Under a quadcopter's hub plate one part holds landing legs, battery, battery socket and aerials, in full sun; 30 a year, no tooling. Datum: hub centre on the plate's underside, y rearward.

- M3 screws reach 16 mm down at (±42, ±12.5), to hold this part, and at (0, ±22).
- Nuts, 5.5 mm across flats, sit against the plate at (0, ±22), (±27.5, ±27.5) and 43 mm out on both axes. They stay behind when the part comes off. Their screws end 5.2 mm down at (±27.5, ±27.5), and at most 3.8 mm down at the nuts 43 mm out.
- Four 8 mm square leg ends bear on the plate at (±25, ±36). They lean 19.5° outward going down; a 2.9 mm screw crosses each along x, 7.2 mm down.
- Battery: 75 (x) x 35 x 28 mm, may swell; two 10 mm straps.
- Socket: two M3 screws at (±12.5, 56), leads between them.
- Aerial tubes: 3 mm, from (±22, 56), 45° down and outward.

Landing load: 60 N, at worst all on one side's two legs.

So many directions in one piece, at 30 a year and without tooling, call for printing. ASA stands the sun. The part is printed on its 4 mm flange, so walls and bosses rise without support.

The legs enter pads 11 mm deep, joined in pairs by ribs 4 mm wide against splaying. Across the lean, each mortise has its play on the inner side only, and the cross screw draws the leg against the outer face. The mortises are open at the top, so the plate takes the landing.

The battery bay is 78 x 38 mm, 1.5 mm free all round for swelling, with 2 mm side walls and sloped lead-ins. Channels above the pack pass the straps.

At (±42, ±12.5), bosses 17 mm deep reach past the screw tips, and their nuts slide in from the side. The nuts against the plate sit in pockets open upward, and stay behind when the mount drops. A tail reaches 62 mm back, with a notch for the socket's leads and angled bosses for the aerials.

CAD program (build123d, mm):

```python
"""Gear mount."""

import math
from build123d import *

DOWN = (Align.CENTER, Align.CENTER, Align.MAX)
SIDES = (1, -1)
BOTTOM_Z = 124
M3_PRINTED_HOLE = 3.4
NUT_POCKET_AF, NUT_POCKET_H = 5.8, 2.75
LEG_SCREW = (2.9, 13, 5.5, 2.4, 2.3, 3.2)
POST_R = 43
SKID_D, SKID_X, SKID_HALF = 10, 66.5, 76
LEG_D, LEG_LEAN, LEG_LENGTH = 8, 19.5, 120
SIDE_FLAT = 3.5  # from the legs' plane to their flat inner face
TENON_T, TENON_PLAY = LEG_D, 0.2
TENON_U = SKID_HALF - LEG_LENGTH * math.sin(math.radians(LEG_LEAN))
TENON_V = LEG_LENGTH * math.cos(math.radians(LEG_LEAN))
TENON_END = (BOTTOM_Z - SKID_D / 2) / math.cos(math.radians(LEG_LEAN))
FLANGE_T, MOUNT_LAYER = 4, 0.25
FLANGE = ((47, 17), (34, 42.5), (6, 47))  # one quarter of its outline
PAD_SIZE, PAD_R, PAD_H, PAD_RIB = (18, 13.5), 2, 11, 4
LEG_SCREW_DROP = 7.2
PAD_X = SKID_X - TENON_END * math.sin(math.radians(LEG_LEAN)) + PAD_R
BATTERY = (75, 35, 28)
BATTERY_PLAY, BAY_LEAD_IN = 1.5, 2  # all round: packs vary and swell
CASE_IN, CASE_WALL, CASE_CORNER_R, END_STOP = BATTERY[1] / 2 + BATTERY_PLAY, 2, 5, 3
EAR_AT, MID_EAR_Y, EAR_D = (42, 12.5), 22, 9
GEAR_BOLTS = [(sx * EAR_AT[0], sy * EAR_AT[1]) for sx in SIDES for sy in SIDES]  # these four alone hold the mount
TRAY_BOLTS = [(0, sy * MID_EAR_Y) for sy in SIDES]  # these run on through nuts against the plate, and do not hold the mount
BOSS_H, GEAR_NUT_DEPTH, NUT_LEDGE = 17, 10, 1.4
STRAP_X = 18
STRAP_W = 10
STRAP_CHANNEL = 1.5
STRAP_SLOT = 2.8
STRAP_GROOVE = 1
TAIL_W, TAIL_REACH, TAIL_NOTCH = 58, 62, (15, 11)  # carries the battery socket and the aerials behind the bottom plate
AERIAL_AT, AERIAL_SPREAD = (22, 56), 45
AERIAL_HOLE = 3.3
AERIAL_BOSS = (7, 14)
XT60_Y = 56
XT60_SPAN = 25
XT60_BOLTS = [(s * XT60_SPAN / 2, XT60_Y) for s in SIDES]
CARRIER_PITCH = 55
CARRIER_BOLTS = [(sx * CARRIER_PITCH / 2, sy * CARRIER_PITCH / 2) for sx in SIDES for sy in SIDES]


def side_plane(side):
    """The leaning plane of one side's legs, with z from the ground, BOTTOM_Z below the plate; its normal points outward."""
    lean = math.radians(LEG_LEAN)
    return Plane((side * SKID_X, 0, SKID_D / 2), x_dir=(0, side, 0), z_dir=(side * math.cos(lean), 0, math.sin(lean)))


def mortise_section():
    """A mortise seen along the skid. Its outer face has no play: the leg screw draws the tenon home."""
    with BuildSketch(Plane.YZ) as section:
        with Locations((TENON_V - LEG_D, -SIDE_FLAT - 2 * TENON_PLAY)):
            Rectangle(TENON_END - TENON_V + LEG_D + TENON_T, TENON_T + 2 * TENON_PLAY, align=Align.MIN)
    return section.sketch


def nut_slot():
    """Room for a nut that slides in along x, flat first; its ledges slope so that they print without support."""
    with BuildPart() as slot:
        for flats, z in ((NUT_POCKET_AF, 0), (NUT_POCKET_AF, -NUT_POCKET_H), (M3_PRINTED_HOLE, -NUT_POCKET_H - NUT_LEDGE), (M3_PRINTED_HOLE, GEAR_NUT_DEPTH - BOSS_H)):
            with BuildSketch(Plane.XY.offset(z)):
                RegularPolygon(flats / 2, 6, major_radius=False, rotation=30)
                Rectangle(EAR_D / 2, flats / math.cos(math.radians(30)), align=(Align.MIN, Align.CENTER))
        loft(ruled=True)
    return slot.part


def nut_pocket():
    """Open above, so that the mount comes off and leaves the nut on its bolt; the floor is bridged in two layers, to print without support."""
    with BuildPart() as pocket:
        with BuildSketch():
            RegularPolygon(NUT_POCKET_AF / 2, 6, major_radius=False)
        extrude(amount=-NUT_POCKET_H)
        Box(M3_PRINTED_HOLE, NUT_POCKET_AF, NUT_POCKET_H + MOUNT_LAYER, align=DOWN)
        Box(M3_PRINTED_HOLE, M3_PRINTED_HOLE, NUT_POCKET_H + 2 * MOUNT_LAYER, align=DOWN)
    return pocket.part


def aerial_place(side):
    """The mouth of an aerial's socket, from the bottom plate's underside; the aerial runs down its -z."""
    return Pos(side * AERIAL_AT[0], AERIAL_AT[1]) * Rot(0, -side * AERIAL_SPREAD, 0)


half_l, depth = BATTERY[0] / 2 + BATTERY_PLAY, FLANGE_T + BATTERY[2]
right = [*[(x, -y) for x, y in FLANGE[::-1]], *FLANGE]
mortise, slot, pocket = mortise_section(), nut_slot(), nut_pocket()
with BuildPart() as mount:
    with BuildSketch() as flange:
        Polygon(*right, *[(-x, -y) for x, y in right], align=None)
        Rectangle(TAIL_W, TAIL_REACH, align=(Align.CENTER, Align.MIN))
        with Locations((0, TAIL_REACH)):  # the battery leads slip out to the rear
            Rectangle(*TAIL_NOTCH, align=(Align.CENTER, Align.MAX), mode=Mode.SUBTRACT)
        fillet(flange.vertices(), 1.5 * PAD_R)
    extrude(amount=-FLANGE_T)
    with BuildSketch():  # pads round the mortises and the screw tips at (±27.5, ±27.5), and ribs against the legs' splay
        with GridLocations(2 * PAD_X, 2 * TENON_U, 2, 2):
            RectangleRounded(*PAD_SIZE, PAD_R)
        with GridLocations(0, 2 * TENON_U - PAD_SIZE[1] + PAD_RIB, 1, 2):
            Rectangle(2 * PAD_X, PAD_RIB)
        with Locations(*CARRIER_BOLTS):
            Circle(EAR_D / 2)
    extrude(amount=-PAD_H)
    with Locations(*[aerial_place(s) for s in SIDES]):
        Cylinder(AERIAL_BOSS[0] / 2, AERIAL_BOSS[1], align=DOWN)
    split(bisect_by=Plane.XY, keep=Keep.BOTTOM)
    for s in SIDES:  # battery case walls
        with BuildSketch(Plane.XZ.offset(s * (CASE_IN + CASE_WALL / 2))) as wall:
            Rectangle(2 * (half_l + CASE_WALL), depth, align=(Align.CENTER, Align.MAX))
            fillet(wall.vertices().group_by(Axis.Y)[0], CASE_CORNER_R)
        extrude(amount=CASE_WALL / 2, both=True)
    with BuildSketch():  # end stops and bolt bosses
        Rectangle(2 * (half_l + END_STOP), 2 * (CASE_IN + CASE_WALL))
        with Locations(*GEAR_BOLTS, *TRAY_BOLTS):
            Circle(EAR_D / 2)
        Rectangle(2 * half_l, 2 * CASE_IN, mode=Mode.SUBTRACT)
    extrude(amount=-BOSS_H)
    with BuildSketch(Plane.XZ):  # lead-in for the pack at the end stops
        with Locations((0, -BOSS_H)):
            Trapezoid(2 * (half_l + BAY_LEAD_IN), BAY_LEAD_IN, 45, align=(Align.CENTER, Align.MIN))
    extrude(amount=CASE_IN, both=True, mode=Mode.SUBTRACT)
    with BuildSketch(Plane.YZ):  # and at the walls
        with Locations((0, -depth)):
            Trapezoid(2 * CASE_IN + CASE_WALL, 2 * BAY_LEAD_IN, 65, align=(Align.CENTER, Align.MIN))
    extrude(amount=half_l + CASE_WALL, both=True, mode=Mode.SUBTRACT)
    for s in SIDES:
        for u in (TENON_U, -TENON_U):
            extrude(Pos(0, 0, -BOTTOM_Z) * side_plane(s).location * Pos(u, 0) * mortise, LEG_D / 2 + TENON_PLAY, both=True, mode=Mode.SUBTRACT)
    with Locations(*[Pos(sx * PAD_X, sy * TENON_U, -LEG_SCREW_DROP) * Rot(0, 90, 0) for sx in SIDES for sy in SIDES]):
        Cylinder(LEG_SCREW[5] / 2, PAD_SIZE[0], mode=Mode.SUBTRACT)
    with Locations(*[Pos(x, y, -GEAR_NUT_DEPTH) * Rot(0, 0, 180 * (x > 0)) for x, y in GEAR_BOLTS]):
        add(slot, mode=Mode.SUBTRACT)
    with PolarLocations(POST_R, 4):
        add(pocket, rotation=(0, 0, 90), mode=Mode.SUBTRACT)
    with Locations(*TRAY_BOLTS, *CARRIER_BOLTS, *XT60_BOLTS):
        add(pocket, mode=Mode.SUBTRACT)
    with BuildSketch():
        with PolarLocations(POST_R, 4):
            Circle(M3_PRINTED_HOLE / 2)
    extrude(amount=-2 * FLANGE_T, mode=Mode.SUBTRACT)
    with BuildSketch():
        with Locations(*GEAR_BOLTS, *TRAY_BOLTS, *CARRIER_BOLTS, *XT60_BOLTS):
            Circle(M3_PRINTED_HOLE / 2)
    extrude(amount=-BOSS_H, mode=Mode.SUBTRACT)
    with Locations(*[aerial_place(s) for s in SIDES]):
        Cylinder(AERIAL_HOLE / 2, 2 * AERIAL_BOSS[1], mode=Mode.SUBTRACT)
    with GridLocations(2 * STRAP_X, 0, 2, 1):  # strap channels, and slots that run on as grooves in the walls
        Box(STRAP_W + 1, 2 * CASE_IN, STRAP_CHANNEL, align=DOWN, mode=Mode.SUBTRACT)
    with GridLocations(2 * STRAP_X, 2 * (CASE_IN + STRAP_GROOVE) - STRAP_SLOT, 2, 2):
        Box(STRAP_W + 1, STRAP_SLOT, depth, align=DOWN, mode=Mode.SUBTRACT)

result = mount.part
```
